- Turns on a robot's base and carries the shoulder.
- Datum: vertical axis at the base reducer's seat; x forward, y to the drive side, z up.
- Base reducer below: pilot 115, twelve M5 on 132. Seal 186 × 8 at z −28.5.
- Shoulder axis (40,159) in x,z. Drive face y 81: pilot 80, twelve M5 on 100. Arm barrel: radius 77, width 109; swings 135° forward, 100° back.
- Removable cheek at y −56, above z 18: M6 at (−23,40), (46,40), (−26,65), (29,52); 6 mm dowels at (−48,52), (60,30).
- Stop pads 70 × 30, two M5 44 apart: seats (60,44) leaning 38° forward, (−43,76) leaning 3° back.
- Base stop: rear, radius 103–135, z −31 to −16; up to 24 kN just past ±170°.
- Cover at y 90: M4 at (13,26), (85,91), (106.2,183.1), (40,229.5), (−26.2,183.1), (−33.5,93).
- A 22 mm harness comes up the vertical axis and leaves by a 28 mm hole in the removable cheek at (0,48).
- Peaks: 350 N m vertical axis, 400 shoulder. IP65. 1,000 yearly.

The harness and two reducers need a hollow body, so this is an A356 sand casting with two cores, bought in T6. Most walls are 5.5 mm, but draft leaves 4.4 in the rim over the shoulder reducer. Machined seats carry 2 mm of stock, the skirt's underside up to 4.5, and the cover's face up to 4, but nearly 7 at its lower edge, where the column is wider.

Only the drive cheek is cast on. The drive's pilot stands beyond the barrel's side, so the arm must slide in sideways. The other side ends in a flat joint face with a 13 mm wall for the M6 threads.

The shoulder drive bolts through a 9 mm wall from outside, where a tool reaches all twelve screws. Each stop pad sits on a thick boss, and a 7 mm rib carries its blow down to the reducer's deck.

A lug at the front meets the base stop. It hangs from a wide brow, which spreads the blow into the column. A round column above the seal gives way to a teardrop-shaped cheek round the shoulder.

CAD program (build123d, mm):

```python
"""Turret. z = 0 is the floor under the robot's base; the brief's datum, the base reducer's seat, lies at z = 216."""

import math
from bisect import bisect
from functools import cache
from itertools import accumulate
from typing import NamedTuple
from build123d import *

X, Y, Z = Vector(1, 0, 0), Vector(0, 1, 0), Vector(0, 0, 1)
J2_X, J2_Z = 40, 375  # shoulder, from the middle of the foot
J2_BACK, J2_FORWARD = 100, 135  # from upright
WALL, STOCK, DRAFT, PRINT = 5.5, 2, 1.5, 22  # cast wall, machining stock, degrees, length of a core print
LEAD_IN = 0.5
TIGHT = 0.02
PITCH, FINE = {3: 0.5, 4: 0.7, 5: 0.8, 6: 1, 8: 1.25, 10: 1.5}, 1  # coarse threads; the fittings' fine one
CLEARANCE, WIDE_HOLE = {3: 3.4, 4: 4.5, 5: 5.5, 6: 6.6, 8: 9, 10: 11}, {3: 3.6, 4: 5}
DRILL_POINT = 140


def tangents(circles):
    """For each circle (x, y, radius), the direction square to the string that runs on to the next one."""
    pairs = zip(circles, [*circles[1:], circles[0]])
    return [math.atan2(y1 - y0, x1 - x0) - math.acos((r0 - r1) / math.hypot(x1 - x0, y1 - y0)) for (x0, y0, r0), (x1, y1, r1) in pairs]


def outline(circles, grow=0):
    """The face inside a string laid anticlockwise round circles (x, y, radius); a negative radius is a hollow corner."""
    angles, arcs = tangents(circles), []
    for (x, y, r), start, end in zip(circles, [angles[-1], *angles], angles):
        sweep = (end - start) % math.tau - (math.tau if r < 0 else 0)
        arcs.append([Vector(x + (r + grow) * math.cos(a), y + (r + grow) * math.sin(a)) for a in (start, start + sweep / 2, end)])
    runs = [(Edge.make_three_point_arc(*arc), Edge.make_line(arc[2], following[0])) for arc, following in zip(arcs, [*arcs[1:], arcs[0]])]
    return Face(Wire([edge for run in runs for edge in run]))


def oblong(x0, x1, y0, y1, r):
    """The corner circles of a rounded rectangle."""
    return (x0 + r, y0 + r, r), (x1 - r, y0 + r, r), (x1 - r, y1 - r, r), (x0 + r, y1 - r, r)


def slab(circles, y0, y1, grow=0, taper=0, edge=0, on=Plane.XZ):
    """A side outline (x, z) carried from y0 to y1, narrowing by taper; edge rounds its far rim. With another plane, y counts against that plane's normal."""
    near, way = on.offset(-y0) * outline(circles, grow), on.z_dir * math.copysign(1, y0 - y1)
    with BuildPart() as part:
        extrude(near if near.normal_at().dot(way) > 0 else -near, abs(y1 - y0), taper=taper)
        if edge:
            fillet(part.edges().group_by(Axis(on.origin, way))[-1], edge)
    return part.part


def drafted(circles, half, grow=0, edge=0, on=Plane.XZ):
    """An outline on the parting plane, drawn both ways with the foundry's draft."""
    return slab(circles, 0, half, grow, DRAFT, edge, on) + slab(circles, 0, -half, grow, DRAFT, edge, on)


def rod(start, way, d, length):
    return Solid.make_cylinder(d / 2, length, Plane(origin=start, z_dir=way))


def barrel(x, z, r, y0, y1):
    """A cylinder across the robot."""
    return rod((x, min(y0, y1), z), Y, 2 * r, abs(y1 - y0))


def turned(profile, on=Plane.XY):
    """A body of revolution about the plane's normal, through (diameter, height) corners."""
    return Solid.revolve(Face(Wire.make_polygon([on.from_local_coords((d / 2, 0, z)) for d, z in profile])), 360, Axis(on.origin, on.z_dir))


def section(x, low, high, half, n, n_high, mid, lean):
    """A full oval across X: low to high along Y, half each way along Z, widest at mid. n: 2 an ellipse, 6 nearly square. It leans in from the parting, Z = 0."""
    fine = []
    for k in range(401):
        c, s = math.cos(k * math.pi / 400), math.sin(k * math.pi / 400) * (k < 400)
        reach, power = (high - mid, n_high) if c > 0 else (mid - low, n)
        rise = half * s ** (2 / power)
        fine.append(Vector(x, mid + (reach - lean * rise) * math.copysign(abs(c) ** (2 / power), c), rise))
    run = [0, *accumulate((b - a).length for a, b in zip(fine, fine[1:]))]
    spots = [(bisect(run, s := run[-1] * k / 16) - 1, s) for k in range(1, 16)]
    points = [fine[0], *(fine[i] + (fine[i + 1] - fine[i]) * ((s - run[i]) / (run[i + 1] - run[i])) for i, s in spots), fine[-1]]
    ways = [Vector(0, -lean, way).normalized() * (run[-1] / 16) for way in (1, -1)]
    upper = Edge.make_spline(points, ways, parameters=list(range(17)), scale=False)
    return Wire([upper, upper.mirror(Plane.XY)])


def even(rows, count=16):
    """Rows at even steps, on curves that pass through the given ones and never overshoot them."""
    steps = [math.hypot(b[0] - a[0], max(abs(v - u) for u, v in zip(a[1:4], b[1:4]))) for a, b in zip(rows, rows[1:])]
    rates = [[(v - u) / h for u, v in zip(a, b)] for a, b, h in zip(rows, rows[1:], steps)]
    slopes = [rates[0], *([2 * p * q / (p + q) if p * q > 0 else 0 for p, q in zip(a, b)] for a, b in zip(rates, rates[1:])), rates[-1]]
    out = []
    for i in range(count):
        s, k = i * sum(steps) / (count - 1), 0
        while k < len(steps) - 1 and s > steps[k]:
            s, k = s - steps[k], k + 1
        t, h = s / steps[k], steps[k]
        out.append([(1 + 2 * t) * (1 - t) ** 2 * a + t * (1 - t) ** 2 * h * p + t * t * (3 - 2 * t) * b + t * t * (t - 1) * h * q for a, b, p, q in zip(rows[k], rows[k + 1], slopes[k], slopes[k + 1])])
    return out


def sculpted(rows, on, wall=0, mid=None, draft=DRAFT):
    """A smooth body along the plane's X through rows (x, low, high, half, n), parted on that plane; a sixth size is the high side's own n. With wall: the room inside it."""
    rows = even([(x, low + wall, high - wall, half - wall, n[0], n[-1]) for x, low, high, half, *n in rows])
    lean = lambda n: math.tan(math.radians(draft)) * min(n - 2, 1)  # a round section has its own draft
    return Solid.make_loft([on * section(*row, (row[1] + row[2]) / 2 if mid is None else mid, lean(row[4])) for row in rows])


UPRIGHT_PARTED_Y = Plane(origin=(0, 0, 0), x_dir=Z, z_dir=Y)  # rows run up z; low and high are x
PLAN = Plane(origin=(0, 0, 0), x_dir=X, z_dir=-Z)  # outlines (x, -y) for slabs along z


def facing(at, way):
    """The plane through a point that looks along an axis."""
    return Plane(origin=at, x_dir=Y if abs(way.X) > 0.5 else X, z_dir=way)


def up(height):
    return Pos(0, 0, height)


def ring(at, way, circle, count, start=None):
    """Points on a bolt circle; unless told otherwise they straddle the plane's axes."""
    angles = [math.radians((180 / count if start is None else start) + k * 360 / count) for k in range(count)]
    return [facing(at, way).from_local_coords((circle / 2 * math.cos(a), circle / 2 * math.sin(a))) for a in angles]


def on_side(y, spots):
    return [Vector(x, y, z) for x, z, *_ in spots]


def polar(x, z, r, angle):
    """A point of a side view; the angle counts from straight up, forward."""
    return x + r * math.sin(math.radians(angle)), z + r * math.cos(math.radians(angle))


class Holes(NamedTuple):
    """Like holes: their mouths, the way out, the screw's or pin's size, depth, and "clear", "wide" for a piece that floats, "tap", "ream", or "press" for a pin that is tight."""
    points: list
    way: Vector
    size: float
    depth: float
    kind: str
    fine: bool = False

    @property
    def pitch(self):
        return FINE if self.fine else PITCH.get(self.size, 0)

    @property
    def drill(self):
        return {"clear": CLEARANCE.get(self.size), "wide": WIDE_HOLE.get(self.size), "tap": round(self.size - self.pitch, 1)}.get(self.kind, self.size - 0.2)

    @property
    def d(self):
        return {"clear": self.drill, "wide": self.drill, "press": self.size - TIGHT}.get(self.kind, self.size)

    @property
    def drilled(self):
        """How deep the drill's full diameter goes."""
        return self.depth + (2 * self.pitch if self.kind == "tap" else 1)

    @property
    def tip(self):
        return self.drilled + self.drill / 2 / math.tan(math.radians(DRILL_POINT / 2))

    def cutters(self):
        step = [(self.drill, -self.depth), (self.d, -self.depth)] if self.d > self.drill else []
        return [turned([(0, -self.tip), (self.drill, -self.drilled), *step, (self.d, 0), (0, 0)], facing(p, self.way)) for p in self.points]


class Bore(NamedTuple):
    """Round seats with a flat floor; one that fits has a lead-in chamfer."""
    points: list
    way: Vector
    d: float
    depth: float
    lead: float = 0

    def cutters(self):
        mouth = [(self.d, -self.lead), (self.d + 2 * self.lead, 0)] if self.lead else [(self.d, 0)]
        return [turned([(0, -self.depth), (self.d, -self.depth), *mouth, (0, 0)], facing(p, self.way)) for p in self.points]


class Pocket(NamedTuple):
    """An outline on the plane of its mouth, sunk to a depth."""
    circles: list
    plane: Plane
    depth: float

    def cutters(self):
        return [slab(self.circles, 0, self.depth, on=self.plane)]


MARK_WIDTH, MARK_DEPTH = 3, 1.5


class Mark(NamedTuple):
    """A notch that runs out over an edge. Each joint has one on either side of its seam, and stands at zero when a 3 mm gauge enters both"""
    start: Vector
    way: Vector
    run: Vector

    def cutters(self):
        with BuildPart() as notch:
            with BuildSketch(Plane(origin=self.start + self.run / 2, x_dir=self.run, z_dir=self.way)):
                SlotCenterToCenter(self.run.length, MARK_WIDTH)
            extrude(amount=MARK_DEPTH, both=True)
        return [notch.part]


def cut(*features):
    """Takes machined features out of the part being built."""
    add([cutter for feature in features for cutter in feature.cutters()], mode=Mode.SUBTRACT)


def face_off(at, way):
    """Takes away all that stands beyond a machined face."""
    add(rod(at, way, 1200, 100), mode=Mode.SUBTRACT)


class Reducer(NamedTuple):
    """A strain-wave unit with crossed-roller bearing. z runs from the back of its flange to its output face."""
    size: int
    d: float
    flange: float
    length: float
    out_d: float
    flange_circle: float
    out_circle: float
    screw: int
    screws: int
    thread: float
    back_d: float
    back: float
    front_d: float
    front: float
    shaft_d: float
    hollow_d: float
    tube_circle: float


SIZE_32 = Reducer(32, 142, 24, 42, 110, 132, 100, 5, 12, 10, 115, 4, 80, 5, 45, 36, 56)


class Pad(NamedTuple):
    """A polyurethane block on a steel plate. Its seat is z = 0, and its length runs across the robot."""
    length: float
    base: float
    top: float
    height: float
    screw: int
    pitch: float


J2_PAD = Pad(70, 30, 22, 15, 5, 44)
PAD_BOSS = 9.5
STOP_PAST = 1


def pad_seat(pad, axis, angle, x, z, tilt):
    """Where a pad lies when the point (x, z) of a link, turned about the axis by the angle, meets it; tilt is the way that it then faces, in the link."""
    return Pos(axis) * Rot(0, angle + math.copysign(STOP_PAST, angle), 0) * Pos(x, 0, z) * Rot(0, tilt, 0) * up(-pad.height)


def pad_land(pad, run_out=0):
    return oblong(-pad.base / 2 - 1.5 - run_out, pad.base / 2 + 1.5, -pad.length / 2 - 2, pad.length / 2 + 2, 3)


def pad_boss(pad, seat, depth=PAD_BOSS, taper=4):
    """The metal under a pad."""
    return seat * slab(pad_land(pad), depth, 0, depth * math.tan(math.radians(taper)), taper, on=Plane.XY)


def pad_threads(pad, seat):
    plane = Plane(seat)
    return Holes([plane.from_local_coords((0, k * pad.pitch / 2)) for k in (-1, 1)], plane.z_dir, pad.screw, PAD_BOSS + 2.5 * PITCH[pad.screw], "tap")


class Cover(NamedTuple):
    """A moulded tray on z = 0: outline, height, edge radius, wall, screw, gasket width, and screw places (x, y, the way out through the rim)."""
    circles: tuple
    height: float
    edge: float
    wall: float
    screw: int
    land: float
    spots: tuple


def notch(spot, r):
    """An outline from a screw out through the rim."""
    x, y, angle = spot
    return [(x, y, r), (*polar(x, y, 18, angle), r)]


BASE_R = 100
J1_OUT_Z = 174
J1_GEAR_Z = J1_OUT_Z + SIZE_32.length
J1_SEAL = (170, 186, 8)
J1_STOP_Z = 185
J1_STOP_HEIGHT = 15
CHEEK_Y = 56
SKIRT_Z, TURRET_Y, TURRET_SPLIT_Z = 187.5, 90, 234
SPLIT_WALL = 13
TURRET_COLUMN = [(180, -100, 100, 100, 2, 2), (207, -100, 100, 100, 2, 2), (232, -99, 112, 97, 2.4, 2.6), (262, -97, 135, 94, 2.8, 3.5), (300, -97, 165, 94, 2.9, 4.3), (380, -97, 200, 94, 2.9, 5), (465, -97, 200, 94, 2.9, 5)]
TURRET_SIDE = ((-40, 190, 70), (96, 192, 26), (98, 248, -20), (J2_X, J2_Z, 80), (-40, 215, 70))
TURRET_SADDLE = ((-105, 297, 10), (3, 263, -30), (120, 230, 14), (130, 465, 10), (-105, 465, 10))
TURRET_ROOM = ((-87, 234, 6), (68, 234, 6), (3, 263, 24.5), (-70, 277, 6))
TURRET_RIBS, RIB = (((-95, 226, 2), (-62, 226, 2), (-28, 288, 2), (-95, 288, 2)), ((60, 226, 2), (85, 226, 2), (85, 266, 2), (46, 266, 2))), 7  # from the stop pads down to the deck
TURRET_LUG, TURRET_BROW = oblong(BASE_R - 7, 130, SKIRT_Z - 9, SKIRT_Z + 30, 4), ((90, -34, 4), (116, -9, 6), (116, 9, 6), (90, 34, 4))
LUG_PLAN, BROW_Z = ((90, -7, 3), (109, -7, 3), (122, 0, 1.5), (109, 7, 3), (90, 7, 3)), J1_STOP_Z + J1_STOP_HEIGHT + 3  # the stop's finger bends round the lug's shoulder
CHEEK_BLOCK, CHEEK_BLOCK_Y = oblong(J2_X - 8, J2_X + 8, J2_Z + 75, J2_Z + 86, 3), 72  # a small block on the crown of the drive cheek
TURRET_CHEEK_ROOM = ((-87, 234, 6), (62, 234, 6), (98, 248, -29), (79, 292, 5), (J2_X, J2_Z, -79.5), (-46, 345, 4))
TURRET_HATCH, TURRET_CABLE_WAY = oblong(-20, 46, 252, 282, 12), oblong(-13, 21, 246, 280, 8)
TURRET_COVER = Cover(((-12, 266, 30), (38, 266, 30), (J2_X, J2_Z, 76.5)), 15, 13, 2.7, 4, 5,
                     ((13, 242, 180), (85, 307, 113), *((*polar(J2_X, J2_Z, 70.5, a), a) for a in (70, 0, -70)), (-33.5, 309, -87)))
J2_OUT_Y = 81  # the reducer's output face
NECK_STOP_X, NECK_STOP_Z, NECK_SLOPE = 50.7, 95, 8  # where the upper arm's neck meets the J2 pads
TURRET_BOLTS, TURRET_DOWELS = ((-23, 256), (46, 256), (-26, 281), (29, 268)), ((-48, 268), (60, 246))
CHEEK_DOWEL = (6, 12)


def cover_threads(cover, y, depth=9.5, which=slice(None)):
    return Holes(on_side(y, cover.spots[which]), Y * math.copysign(1, y), cover.screw, depth, "tap")


J2_AT = Vector(J2_X, 0, J2_Z)
TURRET_SEAL_BORE = Bore([Z * SKIRT_Z], -Z, J1_SEAL[1], J1_SEAL[2], LEAD_IN)
TURRET_GEAR_SEAT = Bore([Z * (J1_GEAR_Z - 4)], -Z, SIZE_32.d + 6, 4)
TURRET_GEAR_PILOT = Bore([Z * J1_GEAR_Z], -Z, SIZE_32.back_d, 13, LEAD_IN)
TURRET_GEAR_THREADS = Holes(ring(Z * J1_GEAR_Z, -Z, SIZE_32.flange_circle, SIZE_32.screws), -Z, SIZE_32.screw, 13.5, "tap")
TURRET_J2_SEAT = Bore([J2_AT + Y * (J2_OUT_Y - 4)], -Y, SIZE_32.out_d + 8, 4)
TURRET_J2_PILOT = Bore([J2_AT + Y * J2_OUT_Y], -Y, SIZE_32.front_d, 14, LEAD_IN)
TURRET_J2_HOLES = Holes(ring(J2_AT + Y * TURRET_Y, Y, SIZE_32.out_circle, SIZE_32.screws), Y, SIZE_32.screw, TURRET_Y - J2_OUT_Y, "clear")
TURRET_SPLIT = Pocket(oblong(-150, 150, TURRET_SPLIT_Z, 330, 10), Plane.XZ.offset(BASE_R + 2), BASE_R + 2 - CHEEK_Y)
TURRET_FLAT = Pocket(oblong(-150, 150, -480, -TURRET_SPLIT_Z, 10), facing(Y * (BASE_R + 2), Y), BASE_R + 2 - TURRET_Y)
TURRET_BOLT_THREADS = Holes(on_side(-CHEEK_Y, TURRET_BOLTS), -Y, 6, SPLIT_WALL + 2, "tap")
TURRET_DOWEL_HOLES = Holes(on_side(-CHEEK_Y, TURRET_DOWELS), -Y, CHEEK_DOWEL[0], 7, "press")
TURRET_MARK = Mark(Vector(BASE_R + 3, 0, SKIRT_Z), -Z, X * 23)
J2_PADS = [pad_seat(J2_PAD, J2_AT, angle, side * NECK_STOP_X, NECK_STOP_Z, -side * (90 + NECK_SLOPE)) for side, angle in ((1, J2_FORWARD), (-1, -J2_BACK))]
TURRET_PAD_THREADS = [pad_threads(J2_PAD, seat) for seat in J2_PADS]


@cache
def turret_skin():
    """A round column that swells forward, trimmed to the teardrop of the cheeks."""
    with BuildPart() as part:
        add(sculpted(TURRET_COLUMN, UPRIGHT_PARTED_Y, mid=0, draft=0))
        # The lug that meets the J1 stop hangs from a wide brow.
        add(drafted(TURRET_LUG, 12) & slab(LUG_PLAN, SKIRT_Z - 12, BROW_Z + 20, on=PLAN))
        add(drafted(oblong(80, 130, BROW_Z, BROW_Z + 20, 2), 40) & slab(TURRET_BROW, BROW_Z - 5, BROW_Z + 25, on=PLAN))
        add(drafted(TURRET_SIDE, BASE_R + 4), mode=Mode.INTERSECT)
    return part.part


@cache
def turret_room():
    return sculpted(TURRET_COLUMN, UPRIGHT_PARTED_Y, WALL, mid=0, draft=0)


@cache
def turret_outside():
    with BuildPart() as part:
        add([turret_skin(), slab(CHEEK_BLOCK, 0, CHEEK_BLOCK_Y, taper=DRAFT, edge=1)])
        add(drafted(oblong(-200, 200, SKIRT_Z - 4.5, 600, 5), BASE_R + 6), mode=Mode.INTERSECT)
        add(slab(oblong(-160, 160, TURRET_SPLIT_Z + 1.5, 480, 5), -BASE_R - 4, -CHEEK_Y - STOCK, taper=DRAFT), mode=Mode.SUBTRACT)
    return part.part


@cache
def turret_core():
    skirt = J1_SEAL[1] - 2 * STOCK
    with BuildPart() as part:
        add([slab(TURRET_ROOM, SPLIT_WALL - CHEEK_Y, CHEEK_Y + 8), slab(TURRET_CHEEK_ROOM, CHEEK_Y + WALL, TURRET_Y - 7)])
        add(turret_room(), mode=Mode.INTERSECT)
        add([slab(rib, -RIB / 2, RIB / 2) for rib in TURRET_RIBS], mode=Mode.SUBTRACT)
        add([pad_boss(J2_PAD, seat) for seat in J2_PADS], mode=Mode.SUBTRACT)
        add([barrel(x, z, 5.5, TURRET_Y - 14, TURRET_Y) for x, z, _ in TURRET_COVER.spots], mode=Mode.SUBTRACT)
        add(turned([(0, SKIRT_Z - PRINT), (skirt, SKIRT_Z - PRINT), (skirt, J1_GEAR_Z + 2), (skirt - 8, J1_GEAR_Z + 6), (158, J1_GEAR_Z + 6), (150, J1_GEAR_Z - STOCK), (111, J1_GEAR_Z - STOCK), (111, J1_GEAR_Z + 15), (0, J1_GEAR_Z + 15)]))
        add(slab(TURRET_HATCH, CHEEK_Y + 10, TURRET_Y + PRINT, taper=DRAFT))
        add(slab(TURRET_CABLE_WAY, SPLIT_WALL + 2 - CHEEK_Y, -CHEEK_Y - PRINT, taper=DRAFT))
    return part.part


@cache
def turret_saddle_core():
    """The gap between the cheeks, and the J2 reducer's pocket in the far one."""
    pocket, pad = SIZE_32.d + 5, SIZE_32.out_d + 4
    with BuildPart() as part:
        add([slab(TURRET_SADDLE, 0, CHEEK_Y, taper=DRAFT), slab(TURRET_SADDLE, 0, -CHEEK_Y - 2 * STOCK, taper=DRAFT)])
        add([pad_boss(J2_PAD, seat) for seat in J2_PADS], mode=Mode.SUBTRACT)
        add(turned([(0, CHEEK_Y - 5), (pocket, CHEEK_Y - 5), (pocket, J2_OUT_Y - 2), (pocket - 6, J2_OUT_Y + 1), (pad + 2, J2_OUT_Y + 1), (pad, J2_OUT_Y - STOCK), (77, J2_OUT_Y - STOCK),
                    (75, TURRET_Y + PRINT), (0, TURRET_Y + PRINT)], facing(J2_AT, Y)))
    return part.part


with BuildPart() as part:
    add(turret_outside())
    add(turret_core(), mode=Mode.SUBTRACT)
    add(turret_saddle_core(), mode=Mode.SUBTRACT)
    # Skirt and J1 reducer
    face_off(Z * SKIRT_Z, -Z)
    cut(TURRET_SEAL_BORE, TURRET_GEAR_SEAT)
    cut(TURRET_GEAR_PILOT, TURRET_GEAR_THREADS, TURRET_MARK)
    # Joint face of the support cheek, and the J2 reducer's seat
    cut(TURRET_SPLIT, TURRET_J2_SEAT, TURRET_FLAT)
    cut(TURRET_BOLT_THREADS, TURRET_DOWEL_HOLES, TURRET_J2_PILOT, TURRET_J2_HOLES, cover_threads(TURRET_COVER, TURRET_Y), *TURRET_PAD_THREADS)

result = part.part
```
